In a wire straightener, each axle carries six grooved rollers side by side between two aluminium cheeks. The cheeks are 8 mm thick and stand 90 mm apart. The rollers have their own ball bearings, a bore of 8 mm and a width of just under 15 mm each, so together they fill the gap.

The heaviest wire is 1.5 mm square. Bending it between rollers 16 mm apart takes about 85 N, so six wires load the axle with about 510 N spread over its length. The axle itself doesn't turn.

Some axles are shifted sideways in slots to set the wire, then locked. The cheeks have 4.5 mm holes or slots for this, open from outside. Fifteen go in each machine, 900 a year.

The axle spans the cheeks exactly, 90 mm, so it also spaces them, and the rollers keep a little end play. An M4 thread in each end, 10 mm deep, takes a screw through the cheek. Tightening it locks the axle anywhere in its slot.

At 7.95 mm the rollers slide on by hand. Taken as simply supported, the axle sees 510 x 90 / 8 = 5.7 N m. Over a section modulus of 49 mm³ that is 116 MPa, and it bends by about 0.12 mm, little beside the wire's own thickness.

At 900 a year quick machining counts, so it is free-cutting bright bar, faced, tapped and ground to size. It needs no hardening, because the ball bearings do the turning. Chamfers of 0.3 mm let the rollers start easily.

The part in CadQuery (millimetres):

```python
"""Roller axle."""

import math
import cadquery as cq

STRAIGHTENER_W = 90
AXLE_D = 7.95
EDGE = 0.3  # lead-in chamfer
M = 4
PITCH = 0.7
DEPTH = 10

axle = (
    cq.Workplane("XY")
    .circle(AXLE_D / 2)
    .extrude(STRAIGHTENER_W)
    .faces("<Z or >Z")
    .edges()
    .chamfer(EDGE)
)

# A blind tapped hole: the tap drill goes three pitches further.
drill_r = (M - PITCH) / 2
drill_depth = DEPTH + 3 * PITCH
tap = (
    cq.Workplane("XZ")
    .polyline([
        (0, 0),
        (M / 2, 0),
        (M / 2, DEPTH),
        (drill_r, DEPTH),
        (drill_r, drill_depth),
        (0, drill_depth + drill_r / math.tan(math.radians(59))),
    ])
    .close()
    .revolve(360, (0, 0), (0, 1))
)

axle = axle.cut(tap).cut(tap.mirror("XY").translate((0, 0, STRAIGHTENER_W)))

result = axle
```
